We need a ring to hold apart the inner races of two 6001 bearings on a glue machine's spindle.

- The shaft is 12 mm, ground slightly oversize for a press fit. The ring must slide over it freely.
- The inner races are about 17 mm across their outer shoulders. The ring may touch only them, never the seals.
- The outer races are held 5 mm apart by their own ring, whose bore is 24 mm. Both gaps must agree within 0.02 mm, or the balls are preloaded.
- A shaft nut clamps the stack with about 2 kN.
- It turns at up to 200 rpm. Solvent may reach it.
- 300 a year.

Length is the one size that matters here: 5 mm, to match the gap between the outer races, held to ±0.01 mm all round. The outer races' ring needs the same ±0.01 mm, so that the two gaps differ by 0.02 mm at most.

The ring is turned from stainless steel 303, which resists solvent and machines cleanly. Bore and end faces are simple lathe work, so 300 a year need no special tool.

The bore is 12.1 mm, loose on the ground shaft, so the ring cannot jam on the way to its place. The outside is 16 mm, which keeps it on the 17 mm race shoulders and away from the seals.

All edges are broken by 0.3 mm, so no burr can hold a race off the face. That leaves an end face from 12.7 to 15.4 mm across, about 60 mm². The 2 kN clamp puts 2000 / 60 = 33 MPa on it, far below yield.

The part in FreeCAD (millimetres):

```python
"""Bearing spacer."""

import FreeCAD as App
import Part
from FreeCAD import Vector

RING_EDGE = 0.3
BEARING_BORE = 12
SPACER_D, SPACER_L, SPACER_BORE = 16, 5, BEARING_BORE + 0.1


def turned(points):
    wire = Part.makePolygon([Vector(x, 0, z) for x, z in [*points, points[0]]])
    return Part.Face(wire).revolve(Vector(0, 0, 0), Vector(0, 0, 1), 360)


def ring_section(inner, outer, zs, edge=RING_EDGE):
    """Half section of a ring with broken edges."""
    (a, b), (low, high) = (inner / 2, outer / 2), zs
    return [(a, high - edge), (a + edge, high), (b - edge, high), (b, high - edge), (b, low + edge), (b - edge, low),
            (a + edge, low), (a, low + edge)]


spacer = turned(ring_section(SPACER_BORE, SPACER_D, (0, SPACER_L)))

result = spacer
Part.show(result)
```
